Eight motor controllers in a sealed plastic case lose 6.4 W together in hover. One piece must spread this heat over the case's floor and carry boards and battery, 0.7 kg. The case is mounted upside down, so these hang under its floor. Positions are in mm from the floor's centre, seen from above.
- Floor: 76 x 164 (x, y), corner radius 10. M3 screws at (±17.3, ±33.6).
- A nut, 12.7 across its corners, stands at (24, -73).
- Controllers: 35 x 29, centred at x = 19, y = -52, -15.5, 15.5 and 52; four more are these turned half a turn about the centre. From its own centre, each is fixed at (-13.5, -11) and (12.5, 11), 2.5 mm off the spreader.
- Bare pins, a field of 3.2 x 15.9 round (-13.5, 2.5) on each controller, need 0.8 mm clear of metal in plan.
- A further board is fixed at (±31, ±33.6), (7.5, -73) and (-25.5, -73).
- Ten a year.

Spreading heat over a plastic floor takes a flat sheet that covers as much of it as possible. I laser-cut it from 1.5 mm 5052-H32, with no bends, so that it lies flat.

It is 75 mm wide, 0.5 mm short of each wall, and runs from y = -79 to 69. The controllers end at ±66.5; the extra length at the rear carries the two fixings at y = -73. An 8 mm corner there fits inside the case's 10 mm radius. The other rear corner is cut away from x = 14 and y = -66, which clears the nut.

Four 3.4 mm holes take the case screws. Twenty-two holes of 4.2 mm take self-clinching standoffs, sixteen for the controllers and six for the other board, so nothing has to be reached behind the plate once it is in.

Eight of the controllers' holes lie close to a window: 4.5 mm from centre to edge, where makers of such standoffs ask for about 6 mm. Pressed in without support, they would bulge the edge and hold less. The controllers fix these holes, and even a window that left the pins just 0.8 mm would end only 4.75 mm away. So I have the edge backed while they are pressed in: a steel block with 2 mm corners fills the 6 x 18 mm window. It is no thicker than the sheet, so that the press bears on the standoff and not on the block. One block serves the eight windows in turn.

Eight windows of 6 x 18 mm leave at least 0.8 mm round the bare pins; the rounded corners come nearest.

The model, in CadQuery:

```python
"""Heat plate. Lies against the floor of the upturned case and spreads the controllers' heat over it. It hangs on the case screws, and boards and battery hang on it.
x and y are counted from the floor's centre, seen from above. The face at z = 1.5 touches the floor; the standoffs stand out of the face at z = 0."""

import math
import cadquery as cq

ARM_ANGLES = (45, 135, 225, 315)
LEVELS = (1, -1)
M3_CLEAR = 3.4
CLINCH_D = 4.2
CLAMP_RADII, CLAMP_SCREW = (19, 36), 11.5
BOARD_R = 2
HEAT_W, HEAT_T, HEAT_FRONT, HEAT_REAR, HEAT_R, HEAT_NOTCH, HEAT_WINDOW = 75, 1.5, 69, -79, 8, (14, -66), (6, 18)
ESC_X = 19
ESC_ROWS = (-52, -15.5, 15.5, 52)
ESC_HOLES = ((-13.5, -11), (12.5, 11))
HEADER_AT = (-13.5, 2.5)
XT90_AT = (-9, -73)
EAR_X = 31
EAR_Y = 33.6
TONGUE_SCREWS = 33
SIGNS = ((1, 1), (-1, 1), (-1, -1), (1, -1))


def polar(radius, angle, across=0):
    c, s = math.cos(math.radians(angle)), math.sin(math.radians(angle))
    return radius * c - across * s, radius * s + across * c


CLAMP_HOLES = [polar(r, a, s * CLAMP_SCREW) for r in CLAMP_RADII for a in ARM_ANGLES for s in LEVELS]
POWER_FEET = [(x, y) for x, y in CLAMP_HOLES[8:] if abs(y) > abs(x)]
EAR_HOLES = [(a * EAR_X, b * EAR_Y) for a, b in SIGNS]
TONGUE_HOLES = [(XT90_AT[0] + s * TONGUE_SCREWS / 2, XT90_AT[1]) for s in LEVELS]
ESC_SPOTS = [(side, y) for side in (-1, 1) for y in ESC_ROWS]  # the left row is the right one turned round


def on_controllers(*points):
    """Where points of a speed controller lie about the floor's centre, for all eight."""
    return [(side * (ESC_X + x), side * (row + y)) for side, row in ESC_SPOTS for x, y in points]


x, (notch_x, notch_y) = HEAT_W / 2, HEAT_NOTCH
windows = (
    cq.Workplane("XY")
    .pushPoints(on_controllers(HEADER_AT))
    .rect(*HEAT_WINDOW)
    .extrude(HEAT_T)
    .edges("|Z")
    .fillet(BOARD_R)
)
plate = (
    cq.Workplane("XY")
    .polyline([(x, HEAT_FRONT), (-x, HEAT_FRONT), (-x, HEAT_REAR), (notch_x, HEAT_REAR), (notch_x, notch_y), (x, notch_y)])
    .close()
    .extrude(HEAT_T)
    .edges("|Z and <X")
    .fillet(HEAT_R)
    .edges("|Z")
    .filter(lambda e: e.Center().x > 0)
    .fillet(BOARD_R)
    .cut(windows)
)
plate = (
    plate.faces(">Z")
    .workplane(origin=(0, 0, 0))
    .pushPoints(POWER_FEET)
    .hole(M3_CLEAR)
    # Eight of these lie 4.5 mm from a window's end: a steel block fills the window while their standoffs are pressed in
    .pushPoints([*EAR_HOLES, *TONGUE_HOLES, *on_controllers(*ESC_HOLES)])
    .hole(CLINCH_D)
)

result = plate
```
